In a syringe pump, this upright plate locates the rear ends of two guide rods and centres the lead screw's rear bearing. It also closes the front of the motor bay.

From the screw's axis: the 10 mm rods lie at x ±38 and end flush with the plate's rear face. The bearing is 22 mm outside and 7 mm wide, with a 12.5 mm inner ring. Behind it a load cell, 38 mm across, reaches 5 mm into the plate. All the thrust, up to 300 N, must reach that cell and none may stay in this plate. A metal retainer lies on the rear face, with M3 screws at (±24, ±13).

The foot stands in a deck groove 15.6 mm wide whose floor is 38 mm below the axis, with M4 screws from below at x ±24. Side walls at x ±60 have M4 screws 21 mm up. A lid lies 44 mm up, with M4 screws at x ±46. Make 200 a year; solvents may splash the front.

This plate must position the bearing without holding it, so the bores matter most. I mill it from 15 mm PP, which fits the deck's groove and resists the solvents. Bearing seat and rod seats are bored in one set-up, so that screw and rods stay parallel.

From the rear comes a 40 mm recess, 5 mm deep, which clears the load cell by 1 mm all round. Next is the bearing's seat, 22.04 mm in diameter and 7.2 mm deep. The 0.04 mm lets the bearing slide, and the extra 0.2 mm is end play, so backward thrust goes to the cell. A 17 mm hole leaves a 2.8 mm lip in front that keeps the bearing in and clears its inner ring.

The rod seats go right through, so that the retainer behind can touch the rods' ends. M3 threads run through the full 15 mm. The M4 edge threads are 14 mm deep at mid-thickness, with 5.5 mm of plastic on each side.

The model, in build123d:

```python
"""Bearing plate, lying on its rear face: from the screw's axis x runs across and y up the upright plate, and z runs from the rear face to the front."""

from build123d import *

CORE = {3: 2.5, 4: 3.3, 5: 4.2, 8: 7}  # tap drills
EDGE_THREAD = 14  # depth of a thread in a plate's edge
RUN_OUT = {3: 2.5, 4: 2.5, 5: 2.5, 8: 1.5}  # the tap drill goes this much deeper than the thread
LEAD_IN = 0.5  # chamfer at the mouth of a seat
HOUSING_DEPTH = 2
AXIS_Z = 123  # lead screw and guide rods above the bench
PUMP_FOOT_H = 12
UNDERSIDE = PUMP_FOOT_H - AXIS_Z
WIDTH = 120  # between the side walls
BAY_H = 155
BAY_TOP = UNDERSIDE + BAY_H
DECK_TOP = -36
BEARING_PLATE_T = 15
PLATE_FOOT = DECK_TOP - HOUSING_DEPTH  # lower edge of the bearing plate, which stands in the deck
HIGH_SCREW_H = 21
PLATE_SCREW_X = (-24, 24)  # up through the deck
LID_SCREW_X = (-46, 46)
ROD_D = 10
ROD_X = (-38, 38)
THRUST_BEARING = (6, 22, 7, 12.5)
BEARING_PLAY, END_PLAY = 0.04, 0.2  # the thrust bearing slides in its seat, so that all its thrust, 0.22 of its static rating at most, reaches the load cell
THRUST_SEAT_D = THRUST_BEARING[1] + BEARING_PLAY
THRUST_SEAT, THRUST_WAY_D = THRUST_BEARING[2] + END_PLAY, 17
CELL_D = 38
CELL_WAY_D, CELL_SINK = CELL_D + 2, 5  # it reaches this far into the bearing plate, and touches it nowhere
RETAINER_SCREWS = [(x, h) for x in (-24, 24) for h in (-13, 13)]
ROD_PLACES = [(x, 0) for x in ROD_X]
DOWN = (Align.CENTER, Align.CENTER, Align.MAX)


def facing(point, way):
    """A place whose z points out of the work."""
    return Plane(origin=point, z_dir=way).location


def on_face(points, z):
    """Places on a plate's upper face."""
    return [Pos(x, y, z) for x, y in points]


def on_back(points):
    """Places on a plate's lower face."""
    return [facing((x, y, 0), (0, 0, -1)) for x, y in points]


def on_sides(width, along, z):
    """Places on a plate's left and right edges."""
    return [facing((s * width / 2, y, z), (s, 0, 0)) for s in (-1, 1) for y in along]


def on_end(y, way, across, z):
    """Places on the edge at y, which looks along way."""
    return [facing((x, y, z), (0, way, 0)) for x in across]


def holes(places, d, depth):
    with Locations(*places):
        Cylinder(d / 2, depth, align=DOWN, mode=Mode.SUBTRACT)


def blind_threads(places, m, depth=EDGE_THREAD):
    holes(places, m, depth)
    holes(places, CORE[m], depth + RUN_OUT[m])


def lead_ins(places, d, size=LEAD_IN):
    with Locations(*places):
        Cone(d / 2, d / 2 + size, size, align=DOWN, mode=Mode.SUBTRACT)


def seats(places, d, depth):
    holes(places, d, depth)
    lead_ins(places, d)


def blank(width, y0, y1):
    with Locations((0, (y0 + y1) / 2)):
        Rectangle(width, y1 - y0)


BEARING_PLATE_EDGES = (on_sides(WIDTH, [HIGH_SCREW_H], BEARING_PLATE_T / 2) + on_end(PLATE_FOOT, -1, PLATE_SCREW_X, BEARING_PLATE_T / 2)
                       + on_end(BAY_TOP, 1, LID_SCREW_X, BEARING_PLATE_T / 2))

with BuildPart() as plate:
    with BuildSketch():
        blank(WIDTH, PLATE_FOOT, BAY_TOP)
    extrude(amount=BEARING_PLATE_T)
    holes(on_back([(0, 0)]), CELL_WAY_D, CELL_SINK)
    seats([facing((0, 0, CELL_SINK), (0, 0, -1))], THRUST_SEAT_D, THRUST_SEAT)  # the load cell behind it takes the thrust
    holes([Pos(0, 0, BEARING_PLATE_T)], THRUST_WAY_D, BEARING_PLATE_T)
    holes(on_back(RETAINER_SCREWS), 3, BEARING_PLATE_T)
    seats(on_face(ROD_PLACES, BEARING_PLATE_T), ROD_D, BEARING_PLATE_T)
    blind_threads(BEARING_PLATE_EDGES, 4)

result = plate.part
```
